Carry the light of four board LEDs over a module cage to the front panel. Datum: cage mouth (x), centre (y), board top (z), in mm.

- LEDs: x 64, y ±2.9 and ±6.6, up to 0.8 high.
- Panel: inner face x 5, 0.8 to 2.6 thick; 2.4 holes at z 12.8, y ±2.075 and ±6.225. Fingers press there with 20 N.
- Heat sink, x 13.1 to 58.1: channels 2.55 wide in line with the holes, floors at z 11.2, rising 0.6; fin tops z 15.
- Cage roof z 9.7. Rear face x 60.8, 0.25 thick, with holes at y ±6.95 to ±8.70, z 4.7 to 6.0.
- Roof bracket: front face x 11.1, 0.25 thick, top z 11.75, window 1.7 wide, z 10.5 to 11.3.
- A black block is pushed on to the light inlets from below, up to z 3.3.
- Rear limit x 71; −40 to 85 °C; removable from a mounted cage; 200,000 a year.

Four loose pipes would each need holding, so I mould them as one piece with two cross bars, in clear polycarbonate, which stands 85 °C. The bars can leak a little light between pipes; that is to be tested.

Each pipe is 2 mm wide at the top and 1.8 mm high in its channel, with 1° of draft. It clears the channel floor by 1.9 mm, and by 1.3 mm with the sink lifted, but it dips at the sink's front end, where just over 0.5 mm is left. Behind the sink the pipes spread to the LEDs and turn down through a wide bend, which helps to keep the light inside by total reflection. The feet end at z 1, 0.2 mm above the tallest LED. Round tips, 1.9 mm across, leave 0.25 mm all round in the panel.

Two arms butt on the rear face, and their barbed pegs catch 0.35 mm behind the holes' edges. In front, a post bears on the bracket when a light is pressed. Its nib snaps down into the window and stops the front from lifting.

The front bar is sized by a push on an outer light. That light's 20 N act 3.1 mm out from the inner pipe's side, which would make 62 N·mm on a bar 1.2 mm deep and 1.1 mm high, or 235 MPa; even with the outer pipe held quite straight, 78 MPa would be left, and polycarbonate yields at about 60 MPa. So the bar is 3.5 mm deep over its whole length, from x 7.5 to 11, and 1.1 mm high. The greatest moment, 20 N × 5.3 mm at the post's edge, then gives 47 MPa. The deeper bar can leak more light, so the test is to be made with it.

CAD program (FreeCAD, mm):

```python
"""Light pipe."""

from math import cos, radians, tan

import FreeCAD as App
import Part
from FreeCAD import Vector

T = 0.25
LENGTH = 60.8
PIN_ROWS = 19
HALF = (PIN_ROWS + T) / 2
STOP_X = 48
BRACKET_X = 11.1
SINK_W = 18.2
FIN_W = 1.6
FIN_COLUMNS = 5
COLUMN_PITCH = (SINK_W - FIN_W) / (FIN_COLUMNS - 1)
PIPES, PIPE_W, PIPE_H, PIPE_TOP, PIPE_DRAFT, PIPE_EDGE_R = 4, 2, 1.8, 14.9, 1, 0.3
LENS_X, LENS_D, LENS_Z, NOSE_X, NOSE_H = 2.7, 1.9, 12.8, 6, 2
NOSE_LOW, TOP_RISE, LOW_RISE = LENS_Z - NOSE_H / 2, (7, 13.5), (11.6, 15)
HEEL_Z, HEEL_FRONT, HEEL_BACK, BEND_IN_R, BEND_OUT_R, BACK_LEAN = 3.3, 62.6, 67, 3, 7.5, 8
LED_X, LED_Y = STOP_X + 16, (-6.6, -2.9, 2.9, 6.6)  # QSFP board layout
PIPE_Y, SPLAY, SPLAY_R = [(k - (PIPES - 1) / 2) * COLUMN_PITCH for k in range(PIPES)], (59, 62.3), 4  # behind the sink the pipes spread to the LEDs
PIPE_FOOT_L, PIPE_FOOT_W, PIPE_FOOT_R, PIPE_FOOT_Z = 2.8, 2.2, 0.5, 1
BACK_BAR_X, BACK_BAR_T, BACK_BAR_H, BACK_BAR_L = 66.4, 1.2, 1.5, 18.2
ARM_Y, ARM_ROOT_Y, ARM_T, ARM_TOP, ARM_END = 7.5, 7.8, 1.1, 5.9, 63.4
PEG_H, PEG_PLAY, BARB, BARB_L = 1.1, 0.1, 0.45, 0.8
FRONT_BAR_T, FRONT_BAR_H, POST_W, POST_LOW, POST_BACK = 3.5, 1.1, 1.8, 10.2, BRACKET_X - PEG_PLAY
NIB_L = 0.6
NIB_W = 1.4
NIB_TOP = 11.2
NIB_LAND = 0.15
ORGANIZER_DRAFT = 0.5
FOOT_LEAD = 0.2


def prism(points, way):
    """Solid from the corners of a flat outline, extruded along a vector."""
    return Part.Face(Part.makePolygon(points + points[:1])).extrude(way)


def strip(z, corners, radius, thickness):
    """Section of a bent strip, from the corners of its middle line and their inside radius."""
    points = [Vector(x, y, z) for x, y in corners]
    ways = [(b - a).normalize() for a, b in zip(points, points[1:])]
    middle = [(points[0], ways[0])]
    for corner, before, after in zip(points[1:], ways, ways[1:]):
        half_turn = before.getAngle(after) / 2
        middle_r = radius + thickness / 2
        run = middle_r * tan(half_turn)
        inward = (after - before).normalize()
        middle += [
            (corner - before * run, before),
            (corner + inward * (middle_r * (1 / cos(half_turn) - 1)), (before + after).normalize()),
            (corner + after * run, after),
        ]
    middle.append((points[-1], ways[-1]))
    right = [p + Vector(d.y, -d.x, 0) * (thickness / 2) for p, d in middle]
    left = [p - Vector(d.y, -d.x, 0) * (thickness / 2) for p, d in reversed(middle)]

    edges = []
    end = left[-1]
    for side in (right, left):
        edges.append(Part.LineSegment(end, side[0]).toShape())
        end = side[0]
        for k in range(1, len(side) - 1, 3):
            edges.append(Part.LineSegment(end, side[k]).toShape())
            edges.append(Part.Arc(side[k], side[k + 1], side[k + 2]).toShape())
            end = side[k + 2]
        edges.append(Part.LineSegment(end, side[-1]).toShape())
        end = side[-1]
    return Part.Wire(edges)


def pipe_underside():
    """The pipes' lower edge in side view, from the nose to the heel."""
    low = PIPE_TOP - PIPE_H
    knee = HEEL_FRONT - (low - HEEL_Z) * tan(radians(PIPE_DRAFT))
    return [(NOSE_X, NOSE_LOW), (LOW_RISE[0], NOSE_LOW), (LOW_RISE[1], low), (knee, low), (HEEL_FRONT, HEEL_Z)]


def foot_outline(z, inset):
    """Rounded rectangle of a foot about the origin, drawn in by the inset."""
    x, y = PIPE_FOOT_L / 2 - PIPE_FOOT_R, PIPE_FOOT_W / 2 - PIPE_FOOT_R
    arcs = [
        Part.makeCircle(PIPE_FOOT_R - inset, Vector(cx, cy, z), Vector(0, 0, 1), 90 * k, 90 * k + 90)
        for k, (cx, cy) in enumerate([(x, y), (-x, y), (-x, -y), (x, -y)])
    ]
    edges = []
    for k, arc in enumerate(arcs):
        edges += [Part.makeLine(arcs[k - 1].Vertexes[-1].Point, arc.Vertexes[0].Point), arc]
    return Part.Wire(edges)


def top_side_edges(shape):
    """Long edges of the faces that look upward."""
    edges = []
    for face in shape.Faces:
        u0, u1, v0, v1 = face.ParameterRange
        if face.normalAt((u0 + u1) / 2, (v0 + v1) / 2).z > 0.1:
            edges += [e for e in face.Edges if abs(e.tangentAt((e.FirstParameter + e.LastParameter) / 2).y) < 0.5]
    return edges


height, nose_top = PIPE_TOP - HEEL_Z, NOSE_LOW + NOSE_H
back = HEEL_BACK - height * tan(radians(BACK_LEAN))
butt, catch, outside = LENGTH + PEG_PLAY, LENGTH - T - PEG_PLAY, ARM_Y + ARM_T

profile = pipe_underside() + [(HEEL_BACK, HEEL_Z), (back, PIPE_TOP), (TOP_RISE[1], PIPE_TOP), (TOP_RISE[0], nose_top), (NOSE_X, nose_top)]
block = prism([Vector(x, -HALF, z) for x, z in profile], Vector(0, 2 * HALF, 0))
for low, high, radius in ((NOSE_LOW, PIPE_TOP - PIPE_H, BEND_IN_R), (nose_top, PIPE_TOP, BEND_OUT_R)):
    bends = []
    for edge in block.Edges:
        c = edge.CenterOfMass
        if c.x > NOSE_X + 0.5 and abs(c.y) < 1 and low - 0.1 < c.z < high + 0.1:
            bends.append(edge)
    block = block.makeFillet(radius, bends)

wide = PIPE_W + 2 * height * tan(radians(PIPE_DRAFT))
inset = (height + 1) * tan(radians(PIPE_DRAFT))
pipes = []
for y, led in zip(PIPE_Y, LED_Y):
    corners = [(0, y), (SPLAY[0], y), (SPLAY[1], led), (HEEL_BACK + 1, led)]
    lower = strip(HEEL_Z, corners, SPLAY_R, wide)
    upper = strip(PIPE_TOP + 1, corners, SPLAY_R + inset, wide - 2 * inset)
    pipe = block.common(Part.makeLoft([lower, upper], True, True))
    pipes.append(pipe.makeFillet(PIPE_EDGE_R, top_side_edges(pipe)))

# Round lenses for bezel holes of 2.4, and the feet
lenses = []
for y in PIPE_Y:
    lens = Part.makeCylinder(LENS_D / 2, NOSE_X - LENS_X, Vector(LENS_X, y, LENS_Z), Vector(1, 0, 0))
    lenses.append(lens.makeFillet(PIPE_EDGE_R, [e for e in lens.Edges if e.CenterOfMass.x < LENS_X + 0.1]))
foot_inset = (HEEL_Z - PIPE_FOOT_Z) * tan(radians(ORGANIZER_DRAFT))
foot = Part.makeLoft([foot_outline(PIPE_FOOT_Z, foot_inset), foot_outline(HEEL_Z, 0)], True, True)
foot = foot.makeChamfer(FOOT_LEAD, [e for e in foot.Edges if e.CenterOfMass.z < PIPE_FOOT_Z + 0.1])
feet = [foot.translated(Vector(LED_X, y, 0)) for y in LED_Y]

# Cross bars; the front one is deep enough to take a push on an outer light to the post
back_bar = Part.makeBox(BACK_BAR_T, BACK_BAR_L, BACK_BAR_H, Vector(BACK_BAR_X, -BACK_BAR_L / 2, HEEL_Z))
front_bar_l = (PIPES - 1) * COLUMN_PITCH
front_bar = Part.makeBox(FRONT_BAR_T, front_bar_l, FRONT_BAR_H, Vector(POST_BACK - FRONT_BAR_T, -front_bar_l / 2, NOSE_LOW))

# A post takes a push on the lenses to the bracket's root, and its nib snaps down into the bracket's window
post = Part.makeBox(POST_W, POST_W, NOSE_LOW - POST_LOW, Vector(POST_BACK - POST_W, -POST_W / 2, POST_LOW))
nib = prism(
    [Vector(POST_BACK + x, -NIB_W / 2, NIB_TOP + z) for x, z in [(0, 0), (0, -NIB_LAND - NIB_L), (NIB_L, -NIB_LAND), (NIB_L, 0)]],
    Vector(0, NIB_W, 0),
)

# Arms butt on the cage; as their barbed pegs snap in, the back bar lets the outer pipes swing inward
arm_plan = [(butt, ARM_Y), (HEEL_FRONT, ARM_ROOT_Y), (HEEL_FRONT, LED_Y[-1]), (ARM_END, LED_Y[-1]), (ARM_END, ARM_ROOT_Y + ARM_T),
            (HEEL_FRONT, ARM_ROOT_Y + ARM_T), (butt, outside)]
arm = prism([Vector(x, y, HEEL_Z) for x, y in arm_plan], Vector(0, 0, ARM_TOP - HEEL_Z))
peg_plan = [(butt, ARM_Y), (butt, outside), (catch, outside), (catch, outside + BARB), (catch - BARB_L, outside), (catch - BARB_L, ARM_Y)]
peg = prism([Vector(x, y, ARM_TOP - PEG_H) for x, y in peg_plan], Vector(0, 0, PEG_H))
arm = arm.fuse(peg).removeSplitter()
arms = [arm, arm.mirror(Vector(0, 0, 0), Vector(0, 1, 0))]

result = back_bar.multiFuse(pipes + lenses + feet + [front_bar, post, nib] + arms).removeSplitter()
Part.show(result)
```
